This is the fixed centre about which a small robot arm's turret turns. Taking its upper face as datum, a servo's disc horn sits on top, with an 8 mm boss and four M3 threads on a 14 mm circle, and its screws come from below. A ball bearing of 30 x 42 x 7 mm (width 0 to -0.12) has its inner race 1.7 mm below the datum; that race is 33.6 mm across, and nothing may rub on the bearing outside it. From below, a 2 mm disc, with four 6.5 mm holes that take the heads of the horn's screws, must squeeze that race, drawn up by four M3 studs on a 24 mm circle, 45 degrees from the horn's screws, each reaching 4 mm past the disc. The servo can twist the piece with 2.5 N m while the arm tilts it with 1.2 N m. Yearly need: 1,500.

Race, horn and studs must share one axis, so this is a turned piece, with seat, shoulder and bore cut in one chucking. 6061 bar is enough: the tilt puts about 1.2 / 0.024 = 50 N on a stud.

The seat is 30.007 mm across, a light press in the race. Above it a shoulder 33.5 mm across and 1.7 mm thick stops the inner race and stays clear of the outer one. The whole piece is 8.5 mm long, so the seat is 6.8 mm, 0.2 mm short of the nominal race. Even the narrowest race, 6.88 mm, still stands proud and gets clamped.

An 8.2 mm bore centres the horn's boss. Four plain 3.2 mm holes pass the horn's screws, and four M3 threads take the studs. These run right through, which saves blind tapping, and leave 1.5 mm of metal to the seat. Both outer ends have a 0.4 mm chamfer; the lower one leads the race on.

The model, in CadQuery:

```python
"""Slewing hub. Carries the inner race and the base servo's horn; its top lies on z = 0"""

from math import cos, radians, sin
import cadquery as cq

T = 2
TIE_HOLE = 3.2  # holes for the horn's M3 screws
LEAD_IN = 0.4
NUT_M3 = 2.4
TIGHT = 0.007
HORN_FACE = 14
HORN_R = 7
HORN_PILOT = 8
HORN_HOLES = [(HORN_R * cos(radians(a)), HORN_R * sin(radians(a))) for a in (45, 135, 225, 315)]
HORN_BORE = HORN_PILOT + 0.2  # takes the horn's boss
SLEW_BEARING = (30, 42, 7, 0, 0)  # 6806
BASE_H = 20.5
POST_H = 3
POST_R = 12
POSTS = [(POST_R, 0), (0, POST_R), (-POST_R, 0), (0, -POST_R)]
RING_Z = BASE_H + POST_H
SLEW_Z = RING_Z + T
FLOOR_Z = SLEW_Z + SLEW_BEARING[2]
HUB_D = 33.5
NIP = 0.2  # the seat ends short of the inner race, so that the narrowest is still clamped
PILLAR_H = 10
PLATE_Z = FLOOR_Z + T + NUT_M3 + PILLAR_H
SPLINE_FLOAT = 0.7  # the base servo's spline has no screw and slides in its horn, so that only the slewing bearing sets the height
HUB_TOP = PLATE_Z + T - HORN_FACE - SPLINE_FLOAT
HUB_FLANGE, HUB_SEAT = HUB_TOP - FLOOR_Z, SLEW_BEARING[0] + TIGHT
HUB_L = HUB_FLANGE + SLEW_BEARING[2] - NIP  # short of the race, so that the clamp disc squeezes it

hub = (
    cq.Workplane("XY")
    .circle(HUB_D / 2)
    .extrude(-HUB_FLANGE)
    .union(cq.Workplane("XY").circle(HUB_SEAT / 2).extrude(-HUB_L))
    .faces("<Z or >Z")
    .edges()
    .chamfer(LEAD_IN)
    .faces(">Z")
    .workplane(origin=(0, 0, 0))
    .hole(HORN_BORE)
    .pushPoints(HORN_HOLES)
    .hole(TIE_HOLE)
    .pushPoints(POSTS)
    .hole(3)
)

result = hub
```
